A tug's hitch has a lower jaw, an upper jaw and a guide plate above, all pierced by one upright pin, 20 mm thick in the jaws. Your part joins the three, centres the drawbar under the pin, limits its swing and holds the pin up while someone uncouples.

Datum: the pin's axis, and the top of the lower jaw as height 0.
- Plates, each 8 thick: lower jaw's top at 0, upper jaw's underside at 40, guide's underside at 146.
- Drawbar: 30 wide, round nose of radius 26, entering from behind. It must stop at 60° to either side.
- Pin: it lifts 50. A 5 mm cross pin through its stem lies on the guide when down and reaches 39 from the axis; lifted and turned, it needs a rest.
- A wall stands 46 ahead of the axis.

The drawbar's proof pull is 2 kN at height 22, about half of it through the upper jaw. Expect careless coupling. We build 120 a year.

A vee that opens backward does the centring and the joining at once. I cut it from 6 mm S235 and bend it square over an 8 mm radius. Its inner faces lie 26.5 mm from the pin's axis, so a nose of radius 26 is centred to within 1 mm of the pin's axis. Its outer corner reaches 40 mm ahead of the axis, clear of the wall.

Up to height 40 each leg runs 41 mm past the point nearest the pin. That is where the side of a 30 mm bar touches at 60°, so the tips end the swing. Above that the legs narrow, and the shoulders carry the upper jaw. Further shoulders at 146 carry the guide.

Tabs 20 wide enter slots in the lower jaw and locate the vee for welding. Above the guide both legs run on as horns, 48 mm above its top. The cross pin lifts 50, clears them by 2 and comes to rest on one.

The model, in build123d:

```python
"""Clevis back. A vee that centres the drawbar's nose under the pin; its tips end the swing, its shoulders carry the jaw, and its horns hold the pin up.

Drawn about the pin's axis with its legs along x and y; turned 45 degrees anticlockwise, seen from above, it opens backward, toward +y.
"""

from math import cos, radians, sin, tan
from build123d import *

HITCH_Z = 128
HITCH_LIFT = 50
HITCH_SWING = 60
JAW_T = 8
JAW_GAP = 40
JAW_Z = HITCH_Z + JAW_T
GUIDE_Z = 282
VEE, VEE_T, VEE_R, VEE_TAB, TOWER_EDGE = 26.5, 6, 8, 20, 14  # the faces of the vee lie so far from the pin's axis
DRAWBAR_W = 30
RIGHT = (-1, 0, 0)
AFT = (0, 1, 0)


def polar(r, angle):
    return r * cos(radians(angle)), r * sin(radians(angle))


def outline(corners, inset=0):
    """A face through corners (u, v) or (u, v, radius), anticlockwise; inset moves its edge inward."""
    points, bends = [Vector(c[0], c[1]) for c in corners], []
    for k, corner in enumerate(corners):
        a, b = (points[k] - points[k - 1]).normalized(), (points[(k + 1) % len(points)] - points[k]).normalized()
        hand, half = (1 if a.cross(b).Z > 0 else -1), radians(a.get_angle(b)) / 2
        inward = Vector(-a.Y - b.Y, a.X + b.X).normalized()
        tip = points[k] + inward * (inset / cos(half))
        r = corner[2] - hand * inset if len(corner) > 2 else 0
        bends.append((tip - a * r * tan(half), tip + inward * hand * r * (1 / cos(half) - 1), tip + b * r * tan(half)))
    edges = []
    for before, bend in zip([bends[-1], *bends], bends):
        if (bend[0] - before[2]).length > 1e-6:
            edges.append(Edge.make_line(before[2], bend[0]))
        if (bend[0] - bend[2]).length > 1e-6:
            edges.append(Edge.make_three_point_arc(*bend))
    return Face(Wire(edges))


def plate(corners, t, plane=Plane.XY, mode=Mode.ADD):
    """Extrudes an outline from a plane."""
    extrude(plane * outline(corners), amount=t, dir=plane.z_dir, mode=mode)


def flange(a, b, out, turn, t, r, angle, leg):
    """Bends a flange on the edge a to b of a sheet's outer face: it leaves along out and curls toward turn."""
    a, b, out, turn = Vector(a), Vector(b), Vector(out), Vector(turn)

    def at(radius, part, run=0):
        c, s = polar(1, angle * part)
        return radius * s + run * c, r + t - radius * c + run * s

    with BuildSketch(Plane(a, x_dir=out, z_dir=out.cross(turn))) as section:
        with BuildLine():
            ThreePointArc(at(r + t, 0), at(r + t, 0.5), at(r + t, 1))
            Polyline(at(r + t, 1), at(r + t, 1, leg), at(r, 1, leg), at(r, 1))
            ThreePointArc(at(r, 1), at(r, 0.5), at(r, 0))
            Line(at(r, 0), at(r + t, 0))
        make_face()
    extrude(section.sketch, amount=(b - a).length, dir=(b - a).normalized())


VEE_TIP = (VEE * cos(radians(HITCH_SWING - 45)) - DRAWBAR_W / 2) / sin(radians(HITCH_SWING - 45))

root, top, tongue = VEE_R - VEE, GUIDE_Z - JAW_Z, VEE_TAB / 2
horn = top + JAW_T + HITCH_LIFT - 2
leg = [
    (root, 0), (-tongue, 0), (-tongue, 1 - JAW_T), (tongue, 1 - JAW_T), (tongue, 0), (VEE_TIP, 0), (VEE_TIP, JAW_GAP), (TOWER_EDGE, JAW_GAP),
    (TOWER_EDGE, top), (tongue, top), (tongue, horn, 2), (-tongue, horn, 2), (-tongue, top), (root, top),
]
with BuildPart() as back:
    plate(leg, VEE_T, Plane.XZ.offset(VEE))
    plate(leg, VEE_T, Plane.YZ.offset(-VEE - VEE_T))
    flange((root, -VEE - VEE_T, 0), (root, -VEE - VEE_T, top), RIGHT, AFT, VEE_T, VEE_R, 90, 1)

result = back.part
```
